Please design the hand-operated lock for a drone's folding rotor arm. It must pull two round bodies face to face and hold them so in flight. The faces meet at x = 0.

The fixed body is 25 mm in diameter, with a head of 28.2 mm from x = −10 to 0. Right behind the head, a 2.1 mm wide groove holds an O-ring of 1.5 mm cord on a 22.5 mm floor; it should drag on your part so that vibration can't loosen it. The moving body has a 28.2 mm head from 0 to 10.5, then an M30 × 1.5 male thread to x = 18.

To let the arm fold, the lock must retreat along the fixed body until nothing of it lies beyond x = −5. A rivet head blocks the way at x = −46.6. The joint carries 15.7 N·m of bending. Users may have wet or gloved hands, and there is dust and spray. 80 a year.

A union nut does this with one part. Its 4 mm flange, bored 25.1, bears behind the fixed head, and 7 mm of M30 × 1.5 thread pulls on the moving body. The thread's core is about 28.4 mm, so once unscrewed the nut passes both 28.2 mm heads and slides back. At 31.5 mm long it fits easily in the 41.6 mm between the rivet and x = −5.

The flange bore squeezes the O-ring from 1.5 to 1.3 mm, which brakes roughly the last three quarters of a turn. Thread, guide bore and flange are cut in one chucking from 6061-T6, so that they run true to each other.

The outside is 35 mm, with ten flutes 1 mm deep for grip. The thinnest ring, between the thread relief and the flutes, has a section modulus near 990 mm³: 15.7 N·m gives 16 MPa.

The part in build123d (millimetres):

```python
"""Lock sleeve."""

from build123d import *

HEAD_L = 10
LOCK_THREAD = 30
THREAD_FROM = 10.5
LOCK_D, LOCK_FROM, LOCK_TO = 35, -14, 17.5
LOCK_BORE, FLANGE_BORE, RELIEF_D, RELIEF_FROM = 28.4, 25.1, 30.4, 7.5
FLUTES, FLUTE_D, FLUTE_DEPTH = 10, 6, 1


def outline(points, plane=Plane.XY):
    """A closed polygon on a plane."""
    with BuildSketch(plane) as sketch:
        with BuildLine():
            Polyline(*points, close=True)
        make_face()
    return sketch.sketch


LOCK_OUTSIDE = [(LOCK_FROM, LOCK_D / 2 - 1), (LOCK_FROM + 1, LOCK_D / 2), (LOCK_TO - 0.5, LOCK_D / 2), (LOCK_TO, LOCK_D / 2 - 0.5)]
LOCK_INSIDE = [(LOCK_TO, LOCK_THREAD / 2), (THREAD_FROM, LOCK_THREAD / 2), (THREAD_FROM, RELIEF_D / 2), (RELIEF_FROM, RELIEF_D / 2), (RELIEF_FROM, LOCK_BORE / 2),
               (-HEAD_L, LOCK_BORE / 2), (-HEAD_L, FLANGE_BORE / 2 + 0.3), (-HEAD_L - 0.5, FLANGE_BORE / 2), (LOCK_FROM, FLANGE_BORE / 2)]
FLUTE_CIRCLE = LOCK_D / 2 - FLUTE_DEPTH + FLUTE_D / 2

with BuildPart() as sleeve:
    revolve(outline(LOCK_OUTSIDE + LOCK_INSIDE), Axis.X)
    with BuildSketch(Plane.YZ.offset(LOCK_TO)):
        with PolarLocations(FLUTE_CIRCLE, FLUTES):
            Circle(FLUTE_D / 2)
    extrude(amount=LOCK_FROM - LOCK_TO, mode=Mode.SUBTRACT)

result = sleeve.part
```
